Design the mount for the fan motor of a robot vacuum. Take the fan's axis and the top of the tray's floor as zero.

- The motor stands upright, shaft up, its face 16.7 mm above the floor. It is 24.4 mm across and 12.3 mm long, with 2.5 mm terminals below.
- Its face has a boss, 6 mm across and 1.2 mm high, and two M2 holes 17 mm apart that may be entered by at most 2 mm.
- The tray offers three round sockets that stand on its floor, 4.8 mm wide and 1.5 mm deep, at a radius of 19 mm and 120° apart. Each has a 2.6 mm hole through the 1.4 mm floor.
- A hollow impeller turns over the motor at 9,000 rpm. Its inside is 30.4 mm wide and its ceiling 20.5 mm up, with the corner cut by 3 mm and a 5 mm hub that comes down to 18.9 mm. Its back plate starts 11.1 mm up.
- Two leads must reach the terminals from the side.
- Quantity: 200,000 a year.

The impeller wraps round the motor, so the mount must be thin at the sides and hold the motor by its face. I make it a cup that the motor enters from below, moulded in ABS.

The cup's wall is 1.2 mm and its outside 27.2 mm at the top, and its top edge is rounded, which leaves at least 1.2 mm to the turning impeller. The roof is 1.4 mm thick. M2 x 3 screws therefore enter the motor by 1.6 mm, and their heads, 1.6 mm high, stay 0.8 mm below the impeller's ceiling. The motor's boss fits a 6.2 mm hole, which centres it.

At the foot, a flange 43.7 mm across carries three legs, 4.5 mm thick, that drop into the tray's sockets and take tapping screws from below. The legs hold the flange 5.6 mm off the floor, and the leads pass between them. The flange stays 4 mm under the impeller's back plate.

CAD program (CadQuery, mm):

```python
"""Fan holder. A cup that the fan motor hangs in by its two face screws, on three feet.

The fan's axis is z. Heights count from the room's floor, so the top of the tray's floor is at z = 8.4.
"""

import math
import cadquery as cq

THIN = 1.4
RIB = 1.2
DRAFT = 1
RIB_DRAFT = 0.6
SMALL_PILOT = 1.75
SMALL_BOSS = 4.5
FLOOR = 7
FLOOR_TOP = FLOOR + THIN
FAN_MOTOR = (24.4, None, 12.3, 2.5, 2.5, 8, 6, 1.2)  # size 300
FAN_MOTOR_THREADS, MOTOR_SCREW = ((-8.5, 0), (8.5, 0)), (2, 3, 4, 1.6)  # two M2 holes in its face; ISO 7045, which enter the can by 1.6
FAN_MOTOR_Z = 25.1
HOLDER_Z, HOLDER_TOP, HOLDER_FOOT_R, HOLDER_FOOT_ANGLES = 14, FAN_MOTOR_Z + THIN, 19, (60, 180, 300)


def lean(height, draft=DRAFT):
    return abs(height) * math.tan(math.radians(draft))


def polar(r, angle, about=(0, 0)):
    return about[0] + r * math.cos(math.radians(angle)), about[1] + r * math.sin(math.radians(angle))


HOLDER_FEET = [polar(HOLDER_FOOT_R, angle) for angle in HOLDER_FOOT_ANGLES]


def pin(d, root, tip, draft=DRAFT):
    """A round boss or core pin from height root to height tip, d across at its tip."""
    up = cq.Vector(0, 0, 1 if tip > root else -1)
    return cq.Solid.makeCone(d / 2 + lean(tip - root, draft), d / 2, abs(tip - root), cq.Vector(0, 0, root), up)


def pilot(d, mouth, bottom):
    """The drafted hole that a tapping screw cuts into, d across half way down."""
    return pin(d - lean(bottom - mouth, RIB_DRAFT), mouth, bottom, RIB_DRAFT)


can, boss, flange = FAN_MOTOR[0], FAN_MOTOR[6], HOLDER_Z + THIN
screws = [(-y, x) for x, y in FAN_MOTOR_THREADS]

cup = cq.Workplane(obj=pin(can + 0.4 + 2 * RIB, flange, HOLDER_TOP)).faces(">Z").edges().fillet(1.2)
face_holes = (
    cq.Workplane("XY", origin=(0, 0, FAN_MOTOR_Z))
    .circle((boss + 0.2) / 2)
    .pushPoints(screws)
    .circle((MOTOR_SCREW[0] + 0.4) / 2)
    .extrude(HOLDER_TOP - FAN_MOTOR_Z)
)
feet = cq.Workplane("XY").pushPoints(HOLDER_FEET)

result = (
    cq.Workplane("XY", origin=(0, 0, HOLDER_Z))
    .circle(HOLDER_FOOT_R + SMALL_BOSS / 2 + 0.6)
    .extrude(THIN)
    .union(cup)
    .cut(cq.Workplane(obj=pin(can + 0.4, HOLDER_Z, FAN_MOTOR_Z)))
    .cut(face_holes)
    .union(feet.eachpoint(lambda loc: pin(SMALL_BOSS, HOLDER_Z, FLOOR_TOP).moved(loc)))
    .cut(feet.eachpoint(lambda loc: pilot(SMALL_PILOT, FLOOR_TOP, flange).moved(loc)))
)
```
